On each side of a test stand an upright tilts about a pivot, and this part ties it to the stand's steel rear leg and locks its angle. Measured from the pivot, an 8 mm bolt, the leg's front face leans 30 degrees forward from plumb and passes 102.8 mm behind, measured square to that face. A second 8 mm bolt sits in the upright 177.8 mm from the pivot, and must travel from 13.5 to 35.5 degrees forward of plumb and stop there. Friction washers of 38.1 mm diameter bear on this part round both bolts at every setting. The upright brings up to 25 N m about the pivot. The stand is used indoors; four pieces are made a year.

Flat plate suits a part whose work is all in one plane. It is laser-cut from 6.35 mm S235, so that it can be welded to the steel leg, and painted with the frame.

The pivot hole is 8.2 mm. The arc slot, 8.6 mm wide on a 177.8 mm radius, spans 22 degrees, and its ends are the tilt's stops. At the bolt, 25 N m becomes 25 / 0.178 = 140 N, or under 3 MPa on the slot's edge.

The front edge stands 125.5 mm ahead of the pivot. At full tilt the bolt is 103 mm ahead, which leaves 22 mm of plate, so the washer's 19 mm radius stays fully supported. The back edge follows the leg for 357 mm, all of it weld. The two front corners are rounded by 4 mm. A 6.5 mm slot below the pivot completes the outline.

CAD program (build123d, mm):

```python
"""Quadrant."""

import math
from build123d import *

def cos(degrees):
    return math.cos(math.radians(degrees))


def tan(degrees):
    return math.tan(math.radians(degrees))


TUBE = 50.8
FRAME_H = 1219.2
FRAME_TOP = 304.8
SPLAY = 30
LEG_CUT = TUBE / cos(SPLAY)


def leg_y(z):
    """The middle of a rear leg at height z."""
    return (FRAME_TOP - LEG_CUT) / 2 + (FRAME_H - z) * tan(SPLAY)


def leg_inside(z):
    return leg_y(z) - LEG_CUT / 2


TILT_Y = 429.5
TILT_Z = 432
TILT_LEAN = 13.5
TILT_LOCK = 177.8
TILT, TILT_HOLE, TILT_SLOT_W = 22, 8.2, 8.6
QUADRANT_T, QUADRANT_Y, QUADRANT_TOP, QUADRANT_TIP, QUADRANT_HEEL, QUADRANT_R = 6.35, 304, 710, 294, 401, 4
TIE_SLOT, TIE_SLOT_W = [(403, 404), (385, 380)], 6.5


def arc_slot(centre, radius, start, end, width):
    with BuildSketch(mode=Mode.PRIVATE) as slot:
        with BuildLine(mode=Mode.PRIVATE):
            path = CenterArc(centre, radius, start, end - start)
        SlotArc(path, width)
    return slot.sketch


def straight_slot(a, b, width):
    with BuildSketch(mode=Mode.PRIVATE) as slot:
        SlotCenterPoint((Vector(a) + Vector(b)) / 2, b, width)
    return slot.sketch


def quadrant_outline():
    """About the uprights' pivot."""
    corners = [(QUADRANT_Y, QUADRANT_TIP), (leg_inside(QUADRANT_HEEL), QUADRANT_HEEL), (leg_inside(QUADRANT_TOP), QUADRANT_TOP), (QUADRANT_Y, QUADRANT_TOP)]
    with BuildSketch(mode=Mode.PRIVATE) as outline:
        Polygon(*[(y - TILT_Y, z - TILT_Z) for y, z in corners], align=None)
        fillet(outline.vertices().group_by(Axis.X)[0], QUADRANT_R)
        add(arc_slot((0, 0), TILT_LOCK, 90 + TILT_LEAN, 90 + TILT_LEAN + TILT, TILT_SLOT_W), mode=Mode.SUBTRACT)
        add(straight_slot(*[(y - TILT_Y, z - TILT_Z) for y, z in TIE_SLOT], TIE_SLOT_W), mode=Mode.SUBTRACT)
    return outline.sketch


with BuildPart() as quadrant:
    extrude(quadrant_outline(), QUADRANT_T, dir=(0, 0, 1))
    Hole(TILT_HOLE / 2)

result = quadrant.part
```
